- Turns a wheel's hub: three planets drive it from inside.
- Datum: the shoulder in the hub that it rests on, heights along the axle.
- Planets: 54 teeth, module 0.6, 20°, profile shift −0.35, 19.8 mm from the axis, from 0 to 7.9 mm.
- Hub: aluminium. Its seat is 82.00 mm in bore and 6.5 mm long, then opens to 83 mm. The hub can be warmed for fitting.
- Two 4 mm pins stand opposite each other in the seat, centred at 6 mm height, with their tips at 39.3 mm radius.
- The fixed gear carrier, 68 mm across, must slide through it at assembly. A fixed 72 mm housing begins at 8.5 mm.
- Torque: 27 N m peak, both ways, with the hub warm from the motor.
- 400 a year.

Planets of 54 teeth at 19.8 mm call for 54 + 2 × 19.8/0.6 = 120 teeth inside, with the same −0.35 shift. The bore is 70.6 mm, so the 68 mm carrier passes. The ring is 8 mm wide, covers the planets and stays 0.5 mm from the housing.

The outside is 82.09 mm, shrunk into the warmed hub. Aluminium grows faster than steel, by about 0.0009 mm per degree on this diameter, so a hub 40 degrees warmer loses 0.036 of the 0.09 mm. I don't rely on the grip alone: two keyways, 4.1 mm wide and cut to 39 mm radius, fit over the pins. At peak each pin carries 27/(2 × 0.040) = 340 N. Under a keyway 2.5 mm of steel remains behind the tooth gaps.

The ring is turned from pre-hardened 42CrMo4 tube and broached right through. No hardening follows that could pull so thin a ring out of round.

The part in build123d (millimetres):

```python
"""Travel ring gear. Z runs along the axle; the hub's shoulder, the brief's zero height, is at Z = -17.5."""

import math
from collections import namedtuple
from build123d import *

Gear = namedtuple("Gear", "teeth shift bottom top")


def polar(radius, *angles):
    return [(radius * math.cos(math.radians(a)), radius * math.sin(math.radians(a))) for a in angles]


def circle_of(count, radius, first=0):
    return polar(radius, *(first + 360 * k / count for k in range(count)))


GEAR_MODULE, PRESSURE_ANGLE, BACKLASH = 0.6, 20, 0.04


def ring_bore(gear):
    return GEAR_MODULE * (gear.teeth - 1.7 + 2 * gear.shift)


def plain_ring(bore, outside, bottom, top, inside_edge=0, outside_edge=0):
    return [(bore, bottom, inside_edge), (outside, bottom, outside_edge), (outside, top, outside_edge), (bore, top, inside_edge)]


HUB_BORE = 83
RING_SEAT = 82
RING_SHRINK = 0.09
TRAVEL_RING = Gear(120, -0.35, -17.5, -9.5)
KEYWAY_W = 4.1
KEYWAY_FLOOR = 39
TRAVEL_RING_BLANK = plain_ring(ring_bore(TRAVEL_RING), RING_SEAT + RING_SHRINK, TRAVEL_RING.bottom, TRAVEL_RING.top, 0, 0.5)


def eased(points):
    """The corners of an outline with their chamfers and radii: (start, point on the arc or None, end) for each."""
    out = []
    for k, (x, y, *edge) in enumerate(points):
        here, size = Vector(x, y), edge[0] if edge else 0
        back, on = ((Vector(*q[:2]) - here).normalized() for q in (points[k - 1], points[(k + 1) % len(points)]))
        half = math.radians(back.get_angle(on)) / 2
        reach = size if size >= 0 else -size / math.tan(half)
        middle = here - (back + on).normalized() * size * (1 / math.sin(half) - 1) if size < 0 else None
        out.append((here + back * reach, middle, here + on * reach))
    return out


def outline(points, plane=Plane.XY):
    corners = eased(points)
    with BuildSketch(plane) as sketch:
        with BuildLine():
            for (_, _, last), (start, middle, end) in zip(corners[-1:] + corners, corners):
                if (start - last).length > 1e-6:
                    Line(last, start)
                if middle is not None:
                    ThreePointArc(start, middle, end)
                elif (end - start).length > 1e-6:
                    Line(start, end)
        make_face()
    return sketch.sketch


def radii(section):
    return [(d / 2, *rest) for d, *rest in section]


def half_section(section):
    return outline(radii(section), Plane.XZ)


def flank(gear, inner=False, count=3):
    """(radius, half angle) along an involute tooth from root to tip; for a ring gear, along the gap between two teeth."""
    pitch, angle = GEAR_MODULE * gear.teeth / 2, math.radians(PRESSURE_ANGLE)
    base = pitch * math.cos(angle)
    root, tip = (pitch + GEAR_MODULE * (gear.shift + k) for k in ((-1, 1.25) if inner else (-1.25, 1.05)))
    thick = GEAR_MODULE * (math.pi / 2 + 2 * gear.shift * math.tan(angle)) + (BACKLASH if inner else -BACKLASH)
    involute = lambda a: math.tan(a) - a
    steps = [root + (tip - root) * k / (count - 1) for k in range(count)]
    return [(r, math.degrees(thick / 2 / pitch + involute(angle) - involute(math.acos(min(base / r, 1))))) for r in steps]


def tooth_flanks(gear, inner=False, count=3):
    """Points on the rising and the falling flank of each tooth. An outer gear has a tooth on +X, and so has a ring."""
    middles = [360 * (k + inner / 2) / gear.teeth for k in range(gear.teeth)]
    return [[polar(r, middle + side * half)[0] for r, half in flank(gear, inner, count)[::-side]] for middle in middles for side in (-1, 1)]


def teeth(gear, inner=False):
    flanks = tooth_flanks(gear, inner, 5 if gear.teeth < 17 else 3)
    with BuildLine() as tooth:
        for points, following in zip(flanks[:2], flanks[1:]):
            for k in range(0, len(points) - 1, 2):
                ThreePointArc(*points[k:k + 3])
            Line(points[-1], following[0])
    with BuildSketch(Plane.XY.offset(gear.bottom - 1)) as sketch:
        make_face([edge for place in PolarLocations(0, gear.teeth).local_locations for edge in (place * tooth.wire()).edges()])
    return sketch.sketch


with BuildPart() as part:
    revolve(half_section(TRAVEL_RING_BLANK), Axis.Z)
    with Locations(*circle_of(2, KEYWAY_FLOOR + 2)):
        Box(4, KEYWAY_W, HUB_BORE, mode=Mode.SUBTRACT)
    extrude(teeth(TRAVEL_RING, inner=True), 10, dir=(0, 0, 1), clean=False, mode=Mode.SUBTRACT)

result = part.part
```
